A U-shaped cradle carries a turntable between two upright cheeks whose inner faces are 2,000 mm apart. Its beam has a top and a bottom plate, 680 wide, with outer faces 120 apart; this part closes the beam along each long edge and ties it to the cheeks. The cradle's own weight, the turntable and its load put up to 13.5 kN on the beam's middle, shared by two such parts, and the cradle turns right over. Above the beam, work sweeps a radius of 830 mm round the beam's middle. The yearly need is 120.

Each side takes half the load: 6.75 kN x 2,000 / 4 = 3.4 kN m. As a bare strip 120 deep and 10 thick it has a section modulus of 24 cm³, so it would see 141 MPa even if top and bottom plates gave no help. S235 yields at 235, and welded to the plates the stress falls well below that.

The corner to the cheek is where a U-frame flexes. The strip therefore rises at each end into a gusset, 107 mm long at its foot and 170 high, which lengthens the joint with the cheek from 120 to 290 mm. Cut in one piece with the web, it needs no weld of its own at the corner. The inner corner is rounded to 15 mm, and the tip is left 14 wide so that it does not burn away in welding.

Even with its rounded corner the gusset starts 884 from the middle, outside the work's sweep. The part is laser-cut and painted with the cradle.

CAD program (build123d, mm):

```python
"""Beam side. x runs from the beam's middle; y is the height above the floor with the cradle level, so the beam's underside lies at 740."""

from build123d import *

WALL = 10
CHEEK_X = 1000
BEAM_Z = (740, 860)
GUSSET = (107, 170)


def shape(points, plane=Plane.XY, r=0):
    """A polygon; a third number at a point rounds that corner."""
    with BuildSketch(plane) as sketch:
        Polygon(*[p[:2] for p in points], align=None)
        for point in points:
            if radius := point[2] if len(point) > 2 else r:
                fillet(sketch.vertices().sort_by_distance((*point[:2], 0))[0], radius)
    return sketch.sketch


low, top = BEAM_Z
half = [(CHEEK_X, low), (CHEEK_X, top + GUSSET[1]), (CHEEK_X - 14, top + GUSSET[1]), (CHEEK_X - GUSSET[0], top, 15)]
with BuildPart() as side:
    extrude(shape(half + [(-x, *rest) for x, *rest in half[::-1]]), WALL, (0, 0, 1))

result = side.part
```
